Needed: 240 racks a year, each driving one slide of a pallet fork 1200 mm to either side of centre.

Datum: mid-length, and the seat above the rack.
- Seat: 1400 × 22 mm. M10 × 70 countersunk screws come down through 57 mm of steel at ±55, 300 and 595 mm; 8 × 70 mm spring pins at ±335 mm.
- Five driving gears, 36 teeth, module 4, 20°, 22 mm wide, turn in phase. Their centres are 108 mm below the seat, at 0, ±263.9 and ±527.8 mm. With the slide centred, each has a tooth pointing straight up.
- At least one gear must always be in mesh.
- Drive force is up to 3.3 kN if the fork's two racks share evenly.
- The slide can sink or rise 0.15 mm.
- The slide is 1700 mm long.

At full stroke only the outermost gear, 527.8 mm out, can still drive. A rack of 132 pitches is 1659 mm long and then reaches 157 mm inward past that gear. A tooth gap lies at its middle, to suit the gears' phase.

The gears' pitch line is 36 mm below the seat, so the bar is 40 mm high to the tooth tips. Sinking 0.15 mm closes the mesh by 0.11 mm; the teeth are cut 0.2 mm thin to allow for it.

One tooth carrying 3.3 kN sees about 80 MPa of bending. C45 takes that easily, and its teeth are induction-hardened against wear. The bar ends in the middle of a gap, so its last teeth are whole. With 6.3 mm more at each end it would end midway through a tooth: that half tooth, 4.9 mm thick at its root, would see four times as much, about 320 MPa, if it took the whole force on running back into a gear, and its hardened tip, 1.6 mm thick, could chip. Beyond the seat 129 mm of the bar overhangs; the gears' 1.2 kN of separating force bends the 31 mm under the teeth by only 44 MPa.

It is sawn from bright flat bar. Threads 17 mm deep take the 13 mm of screw that enters, and 8 mm holes take the pins.

The part in CadQuery (millimetres):

```python
"""Gear rack. Its back lies on z = 0 and its teeth point up; a gap is in the middle."""

import math
import cadquery as cq

PITCH = {3: 0.5, 4: 0.7, 5: 0.8, 6: 1, 8: 1.25, 10: 1.5, 12: 1.75}
RACK_THREAD = 17  # M10 in the rack


def both(*values):
    """The values on both sides of the middle."""
    return sorted({s * v for v in values for s in (-1, 1)})


MODULE = 4
PRESSURE_ANGLE = 20
RACK_BACKLASH = 0.2
GEAR_TEETH = 36
GEAR_W = 22
RACK_PITCH = math.pi * MODULE
GEAR_R = MODULE * GEAR_TEETH / 2
PIN_Z = 87
LOWER_TOP = 252
POCKET_TOP = 243
LOWER_WEB = LOWER_TOP - POCKET_TOP
RACK_SEAT_Z = 195
RACK_GAPS, RACK_SCREW_X, RACK_PIN_X = 133, both(55, 300, 595), both(335)
RACK_L = (RACK_GAPS - 1) * RACK_PITCH  # it ends in the middle of its outer gaps, so that every tooth is whole
RACK_H = RACK_SEAT_Z - (PIN_Z + GEAR_R - MODULE)
RACK_PIN = (8, 70, 1.5, 2)  # through the lower slide's web and the seat into the gear rack


def holes(d, depth, xs):
    """Flat-bottomed holes, up from the rack's back."""
    return cq.Workplane("XY").pushPoints([(x, 0) for x in xs]).circle(d / 2).extrude(depth)


def tapped(d, depth, xs):
    """Blind tapped holes, up from the rack's back."""
    return holes(d, depth, xs).union(holes(d - PITCH[d], depth + 3 * PITCH[d], xs))


RACK_SEAT_H = POCKET_TOP - RACK_SEAT_Z
RACK_PIN_DEPTH = RACK_PIN[1] - LOWER_WEB - RACK_SEAT_H + 2

lean = math.tan(math.radians(PRESSURE_ANGLE))
line, half = RACK_H - MODULE, (RACK_PITCH / 2 + RACK_BACKLASH) / 2
root_z = line - 1.25 * MODULE
root, tip = half - 1.25 * MODULE * lean, half + MODULE * lean  # half widths of a gap

profile = [(-RACK_L / 2, 0), (-RACK_L / 2, root_z)]
for i in range(RACK_GAPS - 1):
    left = -RACK_L / 2 + i * RACK_PITCH
    right = left + RACK_PITCH
    profile += [(left + root, root_z), (left + tip, RACK_H), (right - tip, RACK_H), (right - root, root_z)]
profile += [(RACK_L / 2, root_z), (RACK_L / 2, 0)]

rack = (
    cq.Workplane("XZ")
    .polyline(profile)
    .close()
    .extrude(GEAR_W / 2, both=True)
    .cut(tapped(10, RACK_THREAD, RACK_SCREW_X))
    .cut(holes(RACK_PIN[0], RACK_PIN_DEPTH, RACK_PIN_X))
)

result = rack
```
